- Holds two gel cassettes back to back, with a sealed buffer chamber between; carries electrodes and contacts.
- Datum: foot plane, centre; x lengthwise.
- Cassettes: 108 x 88, 5 to 5.5 thick, bottom edges 2.5 up and open below; inner faces at |y| = 14.1. Gel 83 wide.
- Gaskets: U strips, foot 3.3 x 1.4, 3.2 high with lip, squeezed 0.6; centreline |x| = 44.7, 7.3 up, ends 90 up. 55 N each.
- Wedges: 106 wide, backs with two separate 6° faces, one in line with |y| = 25 at 2.5 up, the other with 34.5 at 62 up.
- Contact pins: x = ±53, knurl 4.45, through 3.5 of plastic, 93 up; nuts below.
- Tank: tongues 12.8 wide at |x| = 55, tops 17 (red) and 37 (black) up. Reversed, one end must stand high.
- Wires 0.3: cathode inside, anode beneath; its gas must escape. Wall plugs 2.9.
- Lid slot 86 x 11, 96 up.
- 10,000 a year, in buffer.

All these interfaces must stay in line, so the core is one ABS moulding, with slides for the gasket faces and ends. Pin seats (4.4 mm) and wire holes are drilled in a jig.

Two hollow end columns and a floor frame an 83 mm window, which is the inner chamber. The gasket grooves are 3 mm wide and 2 mm deep, so the strips grip. Wings on the columns carry the glass on 2.5 mm ledges and hold the wedges behind flanges 2.5 to 4.4 mm thick. Each flange has two 20 mm ramps at 6°.

Channels 13 mm wide in the ends take the tank's tongues below a shelf and the pins' nuts above it. The shelf is 19 mm up at the red end and 39 mm at the black, so one end of a reversed core stops 18 mm high.

The anode hangs on two lugs, under a roof that rises from 6.5 to 9 mm toward the ends and leads gas into the channels. A ribbed handle, 6.5 mm wide, passes the lid.

CAD program (CadQuery, mm):

```python
"""Core."""

from math import radians, tan
import cadquery as cq

DRAFT, FINE_DRAFT = 1, 0.6
TAPER = 10  # slope of the core's wings and the tank's front corners
CORNER_R, ROOT_R = 1.5, 0.75  # inside corners of the mouldings: half a wall between walls, a quarter at a rib's root
CORE_X, CORE_H, FACE_Y, WINDOW_X = 58.5, 93, 13.5, 41.5
WING_H, WING_Y, WING_R, FLANGE_X, FLANGE_T, POCKET_X, LEDGE = 62, 38.5, 2, 49, 4, 55.2, 2.5
RAMP_ANGLE = 6
RAMP_L = 20
RAMP_Y = 25
HOLLOW_X, HOLLOW_Y = 47.5, 9.5  # the columns are hollowed beside the pockets
CHANNEL_X, CHANNEL_Y, CAP_T, SHELF_Z, SHELF_T = 44.5, 6.5, 3.5, 39, 2.5
CORE_R, CHANNEL_R, RAMP_R = 1.8, 1.2, 1.3  # its inside corners; less in the channels, where a lump would sink the gasket's seat, and beside the wedge
KEY_Z = 19  # the red end's shelf lies low: a core that is turned round stops on the tank's tall guide, 18 too high
RAIL_Z, FLOOR_Z = 3.6, 11
ROOF_LOW, ROOF_HIGH = 6.5, 9  # the floor's underside rises to both ends, and leads the anode's gas out
WEB_Z, WEB_T = 37, 4
HANDLE_H, HANDLE_W, HANDLE_T, LEG_DROP, SPINE_W, KEEL_H = 13.5, 6.5, 5, 8, 3.5, 1.5
NOTCHES, NOTCH_PITCH, NOTCH_W, NOTCH_DEPTH = 15, 5.1, 3.2, 2.5
GASKET_X, GASKET_Z, GASKET_R, GROOVE_W, GROOVE_DEPTH = 44.7, 7.3, 4, 3, 2
GASKET_TOP = CORE_H - 3
WING_FOOT = WING_Y - WING_H * tan(radians(TAPER))
WIRE_HOLE = 1.3
SEAL_HOLE = 2.5
CATHODE_Z, ANODE_Z, FEED_X, FEED_W, LUG_L, LUG_W = 15, 2, 46.8, 2, 3, 4
PIN_X = 53
KNURL_HOLE = 4.4
SIDES = [0, 180]  # the red end and the front; the black end and the back


def rise(length, angle):
    return length * tan(radians(angle))


def gasket_band(width, depth):
    def plate(side):
        return (
            cq.Workplane("XY", origin=(0, 0, GASKET_Z + CORE_H))
            .box(2 * (GASKET_X + side), depth, 2 * (CORE_H + side))
            .edges("|Y")
            .fillet(GASKET_R + side)
        )

    below = cq.Workplane("XY").box(4 * GASKET_X, 2 * depth, 2 * GASKET_TOP)
    return plate(width / 2).cut(plate(-width / 2)).intersect(below)


def ramps():
    """The (y, z) corners of a lower and an upper ramp."""
    top = WING_Y - FLANGE_T
    run = rise(RAMP_L, RAMP_ANGLE)
    return [(RAMP_Y, LEDGE), (RAMP_Y + run, LEDGE + RAMP_L), (top - run, WING_H - RAMP_L), (top, WING_H)]


def core_pocket():
    """The room for glass and wedge in a wing, open upward. Its floor keeps a square corner for the glass."""
    lean = rise(CORE_H - LEDGE, FINE_DRAFT)
    width = (
        cq.Workplane("XZ")
        .polyline([(HOLLOW_X + lean, LEDGE), (POCKET_X - lean, LEDGE), (POCKET_X, CORE_H), (HOLLOW_X, CORE_H)])
        .close()
        .extrude(-WING_Y)
    )
    return (
        cq.Workplane("YZ")
        .polyline([(HOLLOW_Y + lean, LEDGE), *ramps(), (WING_Y - FLANGE_T, CORE_H), (HOLLOW_Y, CORE_H)])
        .close()
        .extrude(CORE_X)
        .intersect(width)
        .faces("<Y")
        .edges("not |X")
        .fillet(CORE_R)
        .faces(">X")
        .edges()
        .filter(lambda e: e.Center().y > RAMP_Y)
        .fillet(RAMP_R)
    )


def flange_gap():
    """The room between the wings' flanges, which widens outward."""
    y = 2 * WING_Y
    return (
        cq.Workplane("XY", origin=(0, 0, -1))
        .polyline([(0, 0), (FLANGE_X - rise(WING_Y, DRAFT), 0), (FLANGE_X + rise(y - WING_Y, DRAFT), y), (0, y)])
        .close()
        .extrude(2 * CORE_H)
    )


def core_window():
    depth = FACE_Y + 1
    side = rise(depth, FINE_DRAFT)
    return (
        cq.Workplane("XZ", origin=(0, depth, FLOOR_Z + CORE_H))
        .rect(2 * (WINDOW_X + side), 2 * (CORE_H + side))
        .extrude(depth, taper=FINE_DRAFT)
        .faces("<Z")
        .edges("not |X")
        .fillet(CORNER_R)
        .mirror("XZ", union=True)
    )


def upper_channel(shelf):
    depth, height = CORE_X - CHANNEL_X, CORE_H - CAP_T - shelf - SHELF_T
    side = rise(depth, FINE_DRAFT)
    return (
        cq.Workplane("ZY", origin=(CORE_X, 0, shelf + SHELF_T + height / 2))
        .rect(height + 2 * side, 2 * (CHANNEL_Y + side))
        .extrude(depth, taper=FINE_DRAFT)
        .edges()
        .filter(lambda e: abs(e.Center().y) > 1 and e.Center().x < PIN_X)
        .fillet(CHANNEL_R)
    )


def lower_channel(shelf):
    length = 20
    side = rise(shelf + 1, FINE_DRAFT)
    return (
        cq.Workplane("XY", origin=(CHANNEL_X + rise(shelf, FINE_DRAFT) + length / 2, 0, -1))
        .rect(length + 2 * side, 2 * (CHANNEL_Y + side))
        .extrude(shelf + 1, taper=FINE_DRAFT)
        .edges()
        .filter(lambda e: abs(e.Center().y) > 1 and e.Center().z > 0)
        .fillet(CHANNEL_R)
    )


def gas_way():
    """The room under the floor, which opens into both channels at their full width."""
    end = CHANNEL_X + CHANNEL_R + 0.5
    side = rise(ROOF_HIGH, DRAFT)
    roof = (
        cq.Workplane("XZ")
        .polyline([(-end, ROOF_HIGH), (0, ROOF_LOW), (end, ROOF_HIGH)])
        .close()
        .extrude(FACE_Y, both=True)
    )
    return (
        cq.Workplane("XY")
        .rect(2 * (end + side), 2 * (HOLLOW_Y + side))
        .extrude(ROOF_HIGH, taper=DRAFT)
        .cut(roof)
        .edges()
        .filter(lambda e: e.Length() > end and e.Center().z > ROOF_LOW)
        .fillet(CORE_R)
    )


def core_handle():
    top, leg = CORE_H + HANDLE_H, WINDOW_X - HANDLE_T
    outline = (
        cq.Sketch()
        .polygon([(leg, top), (leg, CORE_H + 1), (WINDOW_X + 0.5, CORE_H - LEG_DROP),
                  (WINDOW_X + 0.5, CORE_H - 1), (WINDOW_X - 0.3, top), (leg, top)])
        .vertices(">XY")
        .fillet(1.5)
    )
    legs = (
        cq.Workplane("XZ")
        .placeSketch(outline)
        .extrude(HANDLE_W / 2, both=True, taper=DRAFT)
        .mirror("YZ", union=True)
    )
    bar = (
        cq.Workplane("XZ", origin=(0, 0, top - HANDLE_T / 2))
        .rect(2 * leg + 2, HANDLE_T)
        .extrude(HANDLE_W / 2, both=True, taper=DRAFT)
    )
    keel = (  # a keel under the bar
        cq.Workplane("XZ", origin=(0, 0, top - HANDLE_T))
        .rect(2 * leg + 1, 2 * KEEL_H)
        .extrude(SPINE_W / 2, both=True, taper=DRAFT)
    )
    notches = (
        cq.Workplane("XY", origin=(0, 0, top))
        .rarray(NOTCH_PITCH, HANDLE_W, NOTCHES, 2)
        .box(NOTCH_W, HANDLE_W - SPINE_W, 2 * NOTCH_DEPTH)
    )
    return legs.union(bar).union(keel).cut(notches)


rails = (
    cq.Workplane("XY", origin=(0, 0, RAIL_Z))
    .box(CORE_X, FACE_Y, CORE_H - RAIL_Z, centered=False)
    .intersect(flange_gap())
)
core = (
    cq.Workplane("YZ")  # a quarter: the end wall with its wing
    .polyline([(0, 0), (WING_FOOT, 0), (WING_Y, WING_H), (FACE_Y, WING_H),
               (FACE_Y - rise(CORE_H - WING_H, FINE_DRAFT), CORE_H), (0, CORE_H)])
    .close()
    .extrude(CORE_X)
    .faces(">X")
    .edges(">Y")
    .fillet(WING_R)
    .cut(flange_gap())
    .union(rails)
    .cut(core_pocket())
    .mirror("XZ", union=True)
    .mirror("YZ", union=True)
    .cut(core_window())
    .cut(gas_way())
)

lugs = (  # they carry the anode in the open, below the rails
    cq.Workplane("XY", origin=(0, 0, ROOF_HIGH))
    .pushPoints([(WINDOW_X - LUG_L / 2, 0), (LUG_L / 2 - WINDOW_X, 0)])
    .rect(LUG_L, LUG_W)
    .extrude(-ROOF_HIGH, taper=FINE_DRAFT)
)
core = core.union(lugs)

for end, shelf in zip(SIDES, (KEY_Z, SHELF_Z)):
    rooms = [
        upper_channel(shelf),
        lower_channel(shelf),
        cq.Workplane("XY", origin=(FEED_X, 0, shelf)).box(FEED_W, FEED_W, 2 * SHELF_T),
        cq.Workplane("XY", origin=(PIN_X, 0, CORE_H)).circle(KNURL_HOLE / 2).extrude(-CAP_T),
    ]
    for d, z in ((SEAL_HOLE, CATHODE_Z), (WIRE_HOLE, ANODE_Z)):
        rooms.append(
            cq.Workplane("YZ", origin=(FEED_X, 0, z)).circle(d / 2).extrude(-(FEED_X - WINDOW_X + LUG_L + 1))
        )
    for room in rooms:
        core = core.cut(room.rotate((0, 0, 0), (0, 0, 1), end))

web = (
    cq.Workplane("XZ", origin=(0, 0, (WEB_Z + WING_H) / 2))
    .rect(2 * WINDOW_X + 2, WING_H - WEB_Z)
    .extrude(WEB_T / 2, both=True, taper=DRAFT)
)
core = (
    core.union(web)
    .edges("|Z")
    .filter(lambda e: abs(abs(e.Center().y) - WEB_T / 2) < 0.01 and WEB_Z < e.Center().z < WING_H)
    .fillet(ROOT_R)
    .union(core_handle())
)

groove = gasket_band(GROOVE_W, GROOVE_DEPTH)
for y in (FACE_Y - GROOVE_DEPTH / 2, GROOVE_DEPTH / 2 - FACE_Y):
    core = core.cut(groove.translate((0, y, 0)))

result = core
```
